This piece joins a router's X guides to its Z slide; heights count from the X screw, widths from the carriage's middle, depths forward from the guide blocks' faces. Four blocks, 44 mm high, centred at widths ±50 and heights ±77.5, have M5 threads on 36 x 32 mm; a nut housing 62 mm high, also at depth 0, has M6 threads at ±12, ±25. The Z base, 150 mm wide with its back at depth 19.5, brings M6 screws at widths ±55, heights -108, -40, 40 and 110, and 6 mm dowels at width -18, heights ±100. A stop arm at depth -2.5, height -128, has M6 threads at ±26, and sends two 3 mm leads up behind the base; a cable boom bolts to the far edge with M6 at width 90, depth 9, heights 102 and 121. The beam begins at depth -4.5. Cutting puts 500 N at height -265, a stop 8 kN on the arm; 300 a year.

Everything aligns on this plate, so it is milled from one piece of 6061, 180 x 265 x 25 mm, in three set-ups.

Grooves 2.5 mm deep in the back take blocks and nut housing. The upper block groove is set 0.1 mm low, so its top flank rests on the two upper blocks and squares the plate; the other grooves have play. A recess 3 mm deep and 151 mm wide takes the Z base, and two pressed dowels fix its angle. Between the two seats 19.5 mm of metal remains.

Screws for blocks, housing and arm go in from the front with their heads sunk, because the base covers them. The base's own M6 threads pass right through. The switch leads enter by a slot near the lower edge and climb a groove 8 mm wide and 5 mm deep under the base. The far edge has two M6 threads, 15 mm deep, for the boom. The plate is anodised black.

The model, in CadQuery:

```python
"""Carriage plate: x runs backward from the beam's front, so the guide blocks' faces (depth 0) lie at x = -4.5; y is the width and z the height."""

import cadquery as cq

PITCH = {2.5: 0.45, 3: 0.5, 4: 0.7, 5: 0.8, 6: 1, 8: 1.25, 10: 1.5}
TAP_DRILL = {2.5: 2.05, 3: 2.5, 4: 3.3, 5: 4.2, 6: 5, 8: 6.8, 10: 8.5}
CLEARANCE = {2.5: 2.9, 3: 3.4, 4: 4.5, 5: 5.5, 6: 6.6, 8: 9}
COUNTERBORE = {3: 6.5, 4: 8, 5: 9.5, 6: 11}
PRESS = 0.02
DEPTH = dict(boom=15)  # of blind threads and pin holes


def grid(first, second):
    return [(a, b) for a in first for b in second]


def both(size, about=0):
    return about - size, about + size


RAIL_Z = 77.5
RAIL_SEAT_X = 25.5
X_GUIDE = dict(block=(44, 30, 77.5), holes=(32, 36))
X_BLOCK_Y = 50
BLOCK_TOP_X = RAIL_SEAT_X - X_GUIDE["block"][1]
CARRIAGE_W, CARRIAGE_Z, CARRIAGE_X, BASE_SEAT_X, GROOVE_PLAY, BASE_PLAY = 180, (-135, 130), (-27, -2), -24, 0.2, 1
X_BLOCK_SCREWS = [(y + a, z + b) for y, z in grid(both(X_BLOCK_Y), both(RAIL_Z)) for b, a in grid(*(both(s / 2) for s in X_GUIDE["holes"]))]
X_BLOCK_SINK = 8.5
X_HOUSING_SINK = 6.5
ARM_SINK = 6.5
X_HOUSING_H = 62
X_HOUSING_SCREWS = grid(both(12), both(25))
BASE_SCREWS, BASE_DOWELS = grid(both(55), (-108, -40, 40, 110)), [(-18, -100), (-18, 100)]
WIRE_WAY_W, WIRE_WAY_DEPTH, WIRE_SLOT_Z = 8, 5, (-130, -111)  # for the X switch leads
ARM_T = 14
ARM_Z = CARRIAGE_Z[0] + ARM_T / 2
ARM_SCREWS = [(y, ARM_Z) for y in both(26)]
BASE_W = 150
BOOM_SCREWS = grid([-13.5], (102, 121))


def bore(body, seat, spots, diameter, depth):
    """Holes that run from the seat along its normal."""
    return body.copyWorkplane(seat).pushPoints(spots).circle(diameter / 2).cutBlind(depth)


def tapped(body, seat, spots, size, depth):
    """A blind thread, drilled three pitches deeper."""
    body = bore(body, seat, spots, size, depth)
    return bore(body, seat, spots, TAP_DRILL[size], depth + 3 * PITCH[size])


def sunk(body, seat, spots, size, depth, through):
    """A clearance hole with a counterbore for a cap screw."""
    body = bore(body, seat, spots, CLEARANCE[size], through)
    return bore(body, seat, spots, COUNTERBORE[size], depth)


def block(x, y, z):
    """A box between two values of each coordinate."""
    size = [abs(b - a) for a, b in (x, y, z)]
    return cq.Workplane("XY").box(*size, centered=False).translate((min(x), min(y), min(z)))


CARRIAGE_GROOVES = [*((z, X_GUIDE["block"][0] + GROOVE_PLAY) for z in (-RAIL_Z, RAIL_Z - GROOVE_PLAY / 2)), (0, X_HOUSING_H + GROOVE_PLAY)]

thickness = CARRIAGE_X[1] - BASE_SEAT_X
base_seat = cq.Workplane("YZ", origin=(BASE_SEAT_X, 0, 0))
boom_seat = cq.Workplane("XZ", origin=(0, CARRIAGE_W / 2, 0))

plate = block(CARRIAGE_X, both(CARRIAGE_W / 2), CARRIAGE_Z)
plate = plate.cut(block((CARRIAGE_X[0], BASE_SEAT_X), both((BASE_W + BASE_PLAY) / 2), CARRIAGE_Z))
for z, width in CARRIAGE_GROOVES:  # they locate the blocks and the nut housing
    plate = plate.cut(block((BLOCK_TOP_X, CARRIAGE_X[1]), both(CARRIAGE_W / 2), both(width / 2, z)))
plate = plate.cut(block((BASE_SEAT_X, BASE_SEAT_X + WIRE_WAY_DEPTH), both(WIRE_WAY_W / 2), (WIRE_SLOT_Z[1] - WIRE_WAY_W / 2, CARRIAGE_Z[1])))
plate = (
    plate.copyWorkplane(base_seat)
    .pushPoints([(0, sum(WIRE_SLOT_Z) / 2)])
    .slot2D(WIRE_SLOT_Z[1] - WIRE_SLOT_Z[0], WIRE_WAY_W, 90)
    .cutBlind(thickness)
)
for spots, size, depth in ((X_BLOCK_SCREWS, 5, X_BLOCK_SINK), (X_HOUSING_SCREWS, 6, X_HOUSING_SINK), (ARM_SCREWS, 6, ARM_SINK)):
    plate = sunk(plate, base_seat, spots, size, depth, thickness)
plate = bore(plate, base_seat, BASE_SCREWS, 6, thickness)
plate = bore(plate, base_seat, BASE_DOWELS, 6 - PRESS, thickness)
plate = tapped(plate, boom_seat, BOOM_SCREWS, 6, DEPTH["boom"])

result = plate
```
